The innermost drive of a hollow robot wrist takes torque from a ring gear at the rear and gives it to a 32-tooth bevel gear of module 2.5 at the front. Distances run back from the point where the two axes cross; the mate's axis leaves that point at 120° to this one. Bearings of 60 x 76 x 8 sit at 34 to 42 and 153 to 161 mm, the front one behind a 0.5 mm shim. The ring gear, bore 60 with two opposite 5 mm keyways, spans 161 to 183; an M60 x 1 nut follows to 189, and a lip seal for Ø58 at 194 to 202. The part turns inside a Ø61 bore between the bearings and Ø87 ahead of 33 mm. A fixed Ø56.8 pilot with an X-ring enters to 28 mm; a Ø53 liner follows, with a Ø56.9 collar to 31. Peak torque is 40 N m; 400 a year.

The liner and the bearings leave a wall of 3.5 mm, between Ø53 and Ø60. Torsion at 40 N m is only about 2.4 MPa there, so the bore decides the wall. Ordinary keys would cut nearly through it; low keys, sunk 1.9 mm, leave 1.6 mm. Two of them share 40 / 0.03 = 1,330 N.

Gear and tube are one piece of 16MnCr5, with no joint in the thin wall. Equal gears at 120° have pitch cones of 60°. The heel is Ø82, inside the Ø87 room. A Ø66 shoulder behind the gear ends at 33.5 mm and carries the shim.

Behind it nothing is wider than the bearing seats, so bearings, ring gear and nut all go on from the rear: Ø60 for the seats, a relief, the thread, then Ø58 for the seal. The front bore is Ø57 to 31 mm, as the track for pilot and X-ring and the room for the liner's collar. The tube is turned, the bevel teeth are milled, and after hardening the running surfaces are ground.

CAD program (CadQuery, mm):

```python
"""Twist drive tube."""

import math
import cadquery as cq

WRIST_ANGLE = 60
LEAD_IN = 0.5
SNUG = 0.012
SHIM = 0.5
BEARINGS = {"wrist": (130, 146, 8), "inner": (60, 76, 8)}  # bore, outside, width
SEALS = {"case": (58, 72, 8)}
KEY_WIDTH, KEY_HEIGHT, KEY_LENGTH, KEY_IN_SHAFT = 5, 3, 20, 1.9
BEVEL_MODULE, PRESSURE_ANGLE, FACE_WIDTH = 2.5, 20, 12
RING_BACKLASH = 0.08  # off each tooth of a ring or bevel gear, which the quench leaves less round
INNER_BEVEL_TEETH = 32
BEVEL_FACE = 9
BEVEL_ADDENDUM, BEVEL_DEDENDUM, BEVEL_CONE = 2, 2.5, 90 - WRIST_ANGLE / 2  # stub teeth
RING_GEARS = (134, 149, 171)
INNER_BACK = 29
INNER_SEAT = 34
SLEEVE_D = 53
COLLAR_SEAT = (57, 31)
PRELOAD_NUT, PRELOAD_THREAD = (76, 6), (60, 1)
CASE_WALL = (190, 204)


def tooth_half_angle(module, teeth, radius):
    """Half the angle that an involute tooth spans at that radius."""
    pitch_r, pressure = module * teeth / 2, math.radians(PRESSURE_ANGLE)
    roll = math.acos(min(pitch_r * math.cos(pressure) / radius, 1))
    return math.degrees((math.pi * module / 2 - RING_BACKLASH) / (2 * pitch_r) + math.tan(pressure) - pressure - math.tan(roll) + roll)


def cone_distance(teeth):
    return BEVEL_MODULE * teeth / 2 / math.sin(math.radians(BEVEL_CONE))


def on_cone(distance, height):
    """Radius and z of a point that far along a bevel gear's pitch cone, and that high above it."""
    cone = math.radians(BEVEL_CONE)
    return distance * math.sin(cone) + height * math.cos(cone), distance * math.cos(cone) - height * math.sin(cone)


def bevel_flank(teeth, height):
    """The point of a gap's flank at the heel, for a gap on +x. All of the flank runs straight to the apex."""
    back_teeth = teeth / math.cos(math.radians(BEVEL_CONE))
    pitch_r = BEVEL_MODULE * back_teeth / 2
    angle = math.radians(180 / back_teeth - tooth_half_angle(BEVEL_MODULE, back_teeth, pitch_r + height))
    along, aside = (pitch_r + height) * math.cos(angle), (pitch_r + height) * math.sin(angle)
    radius, z = on_cone(cone_distance(teeth), along - pitch_r)
    return cq.Vector(radius, aside, z)


def bevel_gaps(teeth):
    """The gaps of a straight bevel gear; the first lies on +x."""
    def outline(size):
        left = [bevel_flank(teeth, h) * size for h in (-BEVEL_DEDENDUM, 0, BEVEL_ADDENDUM + 0.3)]
        right = [cq.Vector(p.x, -p.y, p.z) for p in left[::-1]]
        return cq.Wire.assembleEdges([
            cq.Edge.makeThreePointArc(*left),
            cq.Edge.makeLine(left[-1], right[0]),
            cq.Edge.makeThreePointArc(*right),
            cq.Edge.makeLine(right[-1], left[0]),
        ])
    gap = cq.Solid.makeLoft([outline(0.75), outline(1.1)], True)
    return [gap.rotate(cq.Vector(0, 0, 0), cq.Vector(0, 0, 1), 360 * k / teeth) for k in range(teeth)]


RACE = BEARINGS["wrist"][2]
INNER_D = BEARINGS["inner"][0]
INNER_BEARINGS = (INNER_SEAT, RING_GEARS[1] + FACE_WIDTH - RACE)
TUBE_END, NUT_FACE = CASE_WALL[1] + 2, RING_GEARS[2] + FACE_WIDTH
TWIST_HUB_START = INNER_BEARINGS[1] + RACE
ABUTMENT = 6  # on the diameter of a shoulder or shim that meets an inner ring

# The bevel gear's blank has its apex at the origin
far = cone_distance(INNER_BEVEL_TEETH)
shrink = 1 - BEVEL_FACE / far
toe = on_cone(far * shrink, BEVEL_ADDENDUM * shrink)
heel = on_cone(far, BEVEL_ADDENDUM)
root = on_cone(far * shrink, -BEVEL_DEDENDUM)

shoulder_r, shoulder_end = (INNER_D + ABUTMENT) / 2, INNER_SEAT - SHIM
seat_r = (INNER_D + SNUG) / 2
thread_r, thread_end = PRELOAD_THREAD[0] / 2, NUT_FACE + PRELOAD_NUT[1] + 1
relief_r = thread_r - 0.8
seal_r = SEALS["case"][0] / 2
bore_r = SLEEVE_D / 2
collar_r, collar_end = COLLAR_SEAT[0] / 2, COLLAR_SEAT[1]

# The half section, with a lead-in on the square outside corners
section = [
    toe,
    heel,
    (heel[0], INNER_BACK - LEAD_IN),
    (heel[0] - LEAD_IN, INNER_BACK),
    (shoulder_r, INNER_BACK),
    (shoulder_r, shoulder_end - LEAD_IN),
    (shoulder_r - LEAD_IN, shoulder_end),
    (seat_r, shoulder_end),
    (seat_r, NUT_FACE - 1),
    (relief_r, NUT_FACE - 1),
    (relief_r, NUT_FACE + 1),
    (thread_r, NUT_FACE + 1),
    (thread_r, thread_end),
    (seal_r, thread_end),
    (seal_r, TUBE_END - LEAD_IN),
    (seal_r - LEAD_IN, TUBE_END),
    (bore_r + LEAD_IN, TUBE_END),
    (bore_r, TUBE_END - LEAD_IN),
    (bore_r, collar_end + LEAD_IN),
    (bore_r + LEAD_IN, collar_end),
    (collar_r, collar_end),
    (collar_r, root[1] + LEAD_IN),
    (collar_r + LEAD_IN, root[1]),
    root,
]

part = cq.Workplane("XZ").polyline(section).close().revolve(360, (0, 0, 0), (0, 1, 0))
part = part.cut(cq.Workplane("XY").newObject(bevel_gaps(INNER_BEVEL_TEETH)))

# Key seats on +x and -x
key_seat = (
    cq.Workplane("YZ", origin=(INNER_D / 2 - KEY_IN_SHAFT, 0, TWIST_HUB_START + 0.5 + KEY_LENGTH / 2))
    .slot2D(KEY_LENGTH, KEY_WIDTH, 90)
    .extrude(KEY_HEIGHT)
)
part = part.cut(key_seat).cut(key_seat.mirror("YZ"))

result = part
```
